The gate closes a 1300 x 42 mm slot between two vacuum chambers. Measure from the plane of its two shafts, at the slot's centre when shut; forward is toward the seat.

- Seal: a 6 mm rubber bead bonded to the gate on a 1308 x 50 line, its foot 22.6 forward at mid-length.
- Shafts: at x = ±166. Each head is 144 x 38, centred 3 back, top 15 below datum, corners R16 forward and R6.5 behind. Six M10 threads, pitch 24, lie 3 forward.
- Load: 9.9 kN spread along the seal, 12.4 kN with 1 bar from the seat side.
- Room when open: the gate leans back 1.6° in a pocket 1380 long and ±32.5 wide, between a floor 37 below datum and the slot's edge 37 above.

It sees 1e-7 mbar and a 120 °C bake. Crews lift it out upwards to change the seal. We need 60 a year.

The gate must press a long seal evenly from only two shafts, and come out from above. At 60 a year it is milled from 6061-T6, which keeps it light to lift.

The plate is 1330 long and 31.6 thick. A 22 mm rib behind stiffens it and makes room for the 38 mm wide sockets, which would otherwise break through the back. The rib tapers off from x = ±480, as bending fades toward the ends.

The ends overhang by 499 mm. As a plain cantilever they bend 7.4 N/mm x 499⁴ / (8 x 69,000 x 740,000) = 1.1 mm, and the slope at the shafts adds about as much. The face therefore stands 2.2 mm further forward at the ends.

The sockets are 20 deep and 4 mm longer than the heads, so they trap no gas. Their unlike corners let the gate on one way round only. Screws go in from the top, which also has two M8 threads for lifting handles. The underside is cut to lie level when open, 2.5 mm above the floor.

The model, in CadQuery:

```python
"""Gate."""

import math
import cadquery as cq

SIDES = (-1, 1)
PITCH = {3: 0.5, 4: 0.7, 5: 0.8, 6: 1, 8: 1.25, 10: 1.5, 12: 1.75}
CORE = {3: 2.5, 4: 3.3, 5: 4.2, 6: 5, 8: 6.8, 10: 8.5}
CLEARANCE = {3: 3.4, 4: 4.5, 5: 5.5, 6: 6.6, 8: 9, 10: 11}
CBORE_D = {6: 11, 10: 17.5}
CBORE_H = {6: 6.5, 10: 10.5}
TAP_DEPTH = {3: 8, 4: 10, 5: 10, 8: 16}
POINT = 0.3  # a drill's point, in diameters
SLOT_Z = 115
FLOOR_T = 20
LIFT = 58
TILT = 2.3
WIND_UP = 0.7  # degrees of the tilt that shafts, levers and frames give under the clamping force
LEAN = TILT - WIND_UP
GATE_Z = SLOT_Z - LIFT
GATE_L, GATE_H, GATE_T, GATE_R, GATE_FACE_Y, GATE_BEVEL = 1330, 70, 31.6, 12, 22.6, 17
RIB_T, RIB_H, RIB_FLAT_X, RIB_END_X = 22, 48, 480, 640
CAMBER = ((0, 0), (80, 0), (300, 0.45), (GATE_L / 2, 2.2))  # x, and how much further the face stands out there: the ends bend away from the seat
GATE_CLEAR = 2.5  # of the open gate, over the middle of the floor
HANDLE_X = 400
SOCKET_VENT = 2  # at each end of a shaft's head
SEAL_H = 6
SHAFT_X = 166
HEAD_L = 144
HEAD_W = 38
HEAD_H = 20
HEAD_Y = -3
HEAD_RADII = (6.5, 16)  # rear and front corners: unlike, so that the gate goes on one way round only
GATE_SCREW_PITCH = 24
GATE_SCREW_Y = 3
GATE_SCREWS = [((i - 2.5) * GATE_SCREW_PITCH, GATE_SCREW_Y) for i in range(6)]


def tapped(m):
    """The tool for a tapped hole, down from the origin."""
    depth = TAP_DEPTH[m]
    core, floor = CORE[m] / 2, depth + 2 * PITCH[m]
    return (
        cq.Workplane("XZ")
        .polyline([
            (0, 0), (m / 2, 0), (m / 2, -depth), (core, -depth),
            (core, -floor), (0, -floor - POINT * CORE[m]),
        ])
        .close()
        .revolve(360, (0, 0), (0, 1))
    )


def gate_face_line():
    """The cambered face, seen from above."""
    return sorted((s * x, GATE_FACE_Y + rise) for s in SIDES for x, rise in CAMBER[1:])


def gate_sole():
    """The open gate leans back; this plane of its underside then lies level."""
    lean = math.radians(LEAN)
    up = cq.Vector(0, math.sin(lean), math.cos(lean))
    return cq.Plane(up * (FLOOR_T + GATE_CLEAR - GATE_Z), (1, 0, 0), up)


def gate_blank():
    """The gate without its sockets and holes."""
    back, front = GATE_FACE_Y - GATE_T, GATE_FACE_Y + SEAL_H
    underside = cq.Workplane("XY", origin=(0, 0, -GATE_H / 2))
    bar = (
        cq.Workplane("XZ", origin=(0, front, 0))
        .rect(GATE_L, GATE_H)
        .extrude(front - back)
        .edges("|Y")
        .fillet(GATE_R)
    )
    camber = (
        underside
        .polyline([*gate_face_line(), (GATE_L / 2, front), (-GATE_L / 2, front)])
        .close()
        .extrude(GATE_H)
    )
    bevels = (
        underside
        .pushPoints([(s * GATE_L / 2, back) for s in SIDES])
        .polygon(4, 2 * GATE_BEVEL)
        .extrude(GATE_H)
    )
    # A rib makes the back thickest in the middle
    rib = (
        underside
        .polyline([(-RIB_END_X, back), (-RIB_FLAT_X, back - RIB_T), (RIB_FLAT_X, back - RIB_T), (RIB_END_X, back)])
        .close()
        .extrude(RIB_H)
    )
    below = cq.Workplane(gate_sole()).rect(2 * GATE_L, 4 * GATE_H).extrude(-GATE_H)
    return bar.cut(camber).cut(bevels).union(rib).cut(below)


def socket():
    """Longer than a shaft's head, so that it traps no gas."""
    return (
        cq.Workplane("XY", origin=(0, HEAD_Y, -GATE_H / 2))
        .rect(HEAD_L + 2 * SOCKET_VENT, HEAD_W)
        .extrude(HEAD_H)
        .edges("|Z").edges("<Y").fillet(HEAD_RADII[0])
        .edges("|Z").edges(">Y").fillet(HEAD_RADII[1])
    )


gate = gate_blank()
# The sockets' floors are screwed down on the shafts' heads
for s in SIDES:
    gate = gate.cut(socket().translate((s * SHAFT_X, 0, 0)))
gate = (
    gate.copyWorkplane(cq.Workplane("XY", origin=(0, 0, GATE_H / 2)))
    .pushPoints([(s * SHAFT_X + x, y) for s in SIDES for x, y in GATE_SCREWS])
    .cboreHole(CLEARANCE[10], CBORE_D[10], CBORE_H[10])
)
# Threads for the handles that lift it out of the pocket
for s in SIDES:
    gate = gate.cut(tapped(8).translate((s * HANDLE_X, 0, GATE_H / 2)))

result = gate
```
